Behind the elbow of a welding robot, the torch cable ends in a coupling on the forearm's turning axis. Something must hold that coupling in line. Measure from the outer face of the elbow's rear lid and from that axis.

- Coupling: M20 thread with a lock nut. Its body, 31 mm across, reaches 12 mm from its seat toward the lid.
- On the lid sits a plastic bell mouth, 88 mm across and 15 mm high, centred on the axis. The coupling must stay out of it.
- Four leads of up to 6.5 mm come out of the bell mouth, and turn away past the holder.
- The lid is 151 mm across flats. Two of its M4 screws may be shared: 69.8 mm to one side, and 28.9 mm above and below the axis.
- Pull on the cable: 100 N.
- It comes off whenever a lead is changed. 2,000 a year.

Bell mouth and coupling stack up to 15 + 12 = 27 mm, so the coupling's seat goes 27 mm above the lid. The two screws are well to one side. A sheet bent into a Z joins the two: a foot on the lid, a web, and an arm back over the axis. Two bends and two screws also make it quick to take off.

The web stands 53 mm from the axis, 9 mm clear of the bell mouth. The arm starts 70 mm wide and narrows to 32 mm, to let the leads pass. It ends round a 20.5 mm hole for the coupling.

I use 5052-H32 aluminium, 3.04 mm thick, because it bends well at a radius of one thickness. At 100 N the narrow part of the arm sees 100 x 28/49 = 57 MPa and the foot, across its two screw holes, 100 x 70/94 = 74 MPa, well below yield. It is laser-cut, bent and painted black.

The model, in FreeCAD:

```python
"""Coupling bracket.

The web lies flat on z = 0. x = 0 is the outer face of the rear lid, and x points away from it;
the forearm's turning axis runs along x at y = 0, z = -53.
"""

import math
import FreeCAD as App
import Part
from FreeCAD import Vector

CLEARANCE = {3: 3.4, 4: 4.5, 5: 5.5, 6: 6.6, 8: 9, 10: 11, 16: 18}


def polar(radius, angle):
    return radius * math.cos(math.radians(angle)), radius * math.sin(math.radians(angle))


GUARD_THICKNESS = 3.04
BRACKET_THICKNESS = GUARD_THICKNESS
BRACKET_SCREWS = [polar(151 / 2, angle) for angle in (157.5, 202.5)]
BRACKET_RISE, BRACKET_OUT, BRACKET_HALF, COUPLING_THREAD = 27, 53, 35, 20
BRACKET_EYE = BRACKET_OUT - BRACKET_THICKNESS
BRACKET_ARM = [(10, -BRACKET_HALF), (22, -16), (BRACKET_EYE + 16, -16)]  # narrow, to let the wrist's leads pass


def web(x0, x1, y0, y1, r):
    plate = Part.makeBox(x1 - x0, y1 - y0, BRACKET_THICKNESS, Vector(x0, y0, 0))
    corners = [e for e in plate.Edges if e.BoundBox.ZLength > BRACKET_THICKNESS / 2]
    return plate.makeFillet(r, corners)


def flap(x, height, points, holes):
    """A flange bent off the web at x, round an axis at that height, up or down with its sign;
    its outline (s, y) and holes (s, y, diameter) start where the bend ends."""
    t, y0, y1 = BRACKET_THICKNESS, -BRACKET_HALF, BRACKET_HALF
    root = Part.Face(Part.makePolygon([
        Vector(x, y0, 0), Vector(x, y1, 0), Vector(x, y1, t), Vector(x, y0, t), Vector(x, y0, 0)]))
    bend = root.revolve(Vector(x, 0, height), Vector(0, 1, 0), 90)

    def place(s, y):
        return Vector(x - height, y, height + math.copysign(s, height))

    corners = [place(s, y) for s, y in [(0, y0), *points, (0, y1)]]
    leaf = Part.Face(Part.makePolygon(corners + corners[:1])).extrude(Vector(t, 0, 0))
    leaf = leaf.makeFillet(3, [e for e in leaf.Edges
                               if e.BoundBox.XLength > t / 2 and abs(e.CenterOfMass.z - height) > 1])
    for s, y, d in holes:
        leaf = leaf.cut(Part.makeCylinder(d / 2, t, place(s, y), Vector(1, 0, 0)))
    return [bend, leaf]


sheet = web(2 * BRACKET_THICKNESS, BRACKET_RISE - BRACKET_THICKNESS, -BRACKET_HALF - 2, BRACKET_HALF + 2, 2)
rear = flap(2 * BRACKET_THICKNESS, 2 * BRACKET_THICKNESS, [(16.5, -BRACKET_HALF), (16.5, BRACKET_HALF)],
            [(-u - BRACKET_OUT - 2 * BRACKET_THICKNESS, v, CLEARANCE[4]) for u, v in BRACKET_SCREWS])
arm = flap(BRACKET_RISE - BRACKET_THICKNESS, -BRACKET_THICKNESS,
           BRACKET_ARM + [(s, -v) for s, v in BRACKET_ARM[::-1]], [(BRACKET_EYE, 0, COUPLING_THREAD + 0.5)])

result = sheet.multiFuse(rear + arm).removeSplitter()
Part.show(result)
```
